- Swivel pin of the front caster on a robot vacuum that weighs 28 N when full.
- Datum: the roof of the caster's well, 34 mm above the floor; z up.
- Above the datum: a plastic tower on the chassis, 12 mm high, with a 4.2 mm bore. The pin turns in it and must keep the caster from falling out when the robot is lifted.
- Below: the caster's acetal carrier, which bears on the well's roof. Its bore is 3.92 mm wide and 8 mm long, right through into the roller's pocket, and the pin must turn with it.
- The roller trails 9.5 mm behind the axis.
- Worst load: 15 N sideways at the floor.
- A circuit board lies 23 mm above the datum.
- Wet floors, dust.
- 100,000 a year.

The side load decides the material: 15 N × 34 mm = 510 N mm. In a 4 mm pin that is 510 / 6.28 = 81 MPa, easy for steel, but more than acetal stands, so the pin can't be moulded in one with the carrier.

Cold heading forms shank and head from wire in one blow, with hardly any waste. Zinc plating guards against wet floors.

The shank is 4 mm thick and 20 mm long. It goes in from above, through the tower, and 7.8 mm of it is pressed into the carrier with 0.08 mm of interference. A knurl on that end makes pin and carrier turn together.

The head, 7 mm across and 1.5 mm thick, sits 0.2 mm above the tower: the caster swivels freely, but can't drop out. A chamfered tip starts the press fit straight. The head's top stays 9 mm below the circuit board.

CAD program (CadQuery, mm):

```python
"""Caster stem. A headed pin; its knurled end is pressed into the carrier from above. The knurl isn't drawn.
z is measured from the floor: the roof of the caster's well, the brief's datum, is at z = 34."""

import cadquery as cq

STEM_D = 4
STEM_Z = (26.2, 46.2)

STEM_PROFILE = [(0, STEM_Z[0]), (STEM_D / 2 - 0.4, STEM_Z[0]), (STEM_D / 2, STEM_Z[0] + 0.6), (STEM_D / 2, STEM_Z[1] - 0.1), (STEM_D / 2 + 0.1, STEM_Z[1]), (3.5, STEM_Z[1]), (3.5, STEM_Z[1] + 1.2), (3.2, STEM_Z[1] + 1.5), (0, STEM_Z[1] + 1.5)]

result = cq.Workplane("XZ").polyline(STEM_PROFILE).close().revolve(360, (0, 0, 0), (0, 1, 0))
```
